While a robot carries a filled bag, something has to press on it from above so that it doesn't slide or flap. This is the piece that touches the bag.

A guided air cylinder moves it down by up to 100 mm and presses with 190 N. The datum is the centre of the cylinder's yoke, whose flat underside is 124 by 48 mm with four M6 threads at (±22, ±14). The bag lies along x, about 700 long and 350 to 440 wide, in paper or woven plastic that tears on sharp corners. Side plates stand at least 150 mm from the middle in y. Each millimetre of height is taken from the room for the bag, and weight counts against the robot's payload. Dusty air, 300 a year.

Little height and little weight point to a plain flat sheet, here 6061-T6, 6 mm thick and laser-cut. It is 540 by 220 mm, so it covers most of the bag's length and stays 40 mm clear of the side plates.

Half of the 190 N acts on each wing, about 104 mm beyond the yoke's edge. That is 10 N·m on a section 220 by 6, or 7.5 MPa, so no ribs are needed.

The corners are rounded to 70 mm, so that no point digs into a bag that bulges up around the pad. The laser leaves the lower edges square, and so they can tear the bag. A rounding cutter therefore takes them to a radius of 2 mm, round the outline and in the windows, before the plate is coated. Two windows, 130 by 90 with 30 mm corners, take out 0.35 kg and leave 1.5. They start 28 mm outside the yoke, where the bending is already falling.

Four plain holes take button-head M6 screws from below, whose low, round heads are gentle on the bag. The plate is powder-coated.

The model, in FreeCAD:

```python
"""Top pad. Its underside, on the bag, is z = 0; the yoke's underside lies on z = 6."""

import FreeCAD as App
import Part
from FreeCAD import Vector

UP = Vector(0, 0, 1)
SIDES = (-1, 1)
CLEAR = {3: 3.4, 4: 4.5, 5: 5.5, 6: 6.6, 8: 9, 10: 11, 12: 13.5, 16: 17.5, 20: 22}


def rect(x0, x1, y0, y1, r):
    """A closed wire round a rectangle with corners of radius r."""
    centres = [(x1 - r, y1 - r), (x0 + r, y1 - r), (x0 + r, y0 + r), (x1 - r, y0 + r)]
    arcs = [Part.makeCircle(r, Vector(x, y, 0), UP, 90 * k, 90 * (k + 1))
            for k, (x, y) in enumerate(centres)]
    edges = []
    for a, b in zip(arcs, arcs[1:] + arcs[:1]):
        edges += [a, Part.makeLine(a.Vertexes[-1].Point, b.Vertexes[0].Point)]
    return Part.Wire(edges)


def four(x, y, z):
    return [Vector(i * x, j * y, z) for i in SIDES for j in SIDES]


PAD_T = 6
PAD_EDGE = 2  # radius of the lower edges, which press on the bag
PAD_HOLES = [Part.makeCylinder(CLEAR[6] / 2, PAD_T, p) for p in four(22, 14, 0)]
corners = rect(-270, 270, -110, 110, 70)
windows = [rect(x - 65, x + 65, -45, 45, 30) for x in (-155, 155)]

part = Part.Face(corners).extrude(UP * PAD_T)
for window in windows:
    part = part.cut(Part.Face(window).extrude(UP * PAD_T))
lower = [e for e in part.Edges if abs(e.CenterOfMass.z) < 1e-4]
part = part.makeFillet(PAD_EDGE, lower)  # outline and windows
part = part.cut(PAD_HOLES)

result = part
Part.show(result)
```
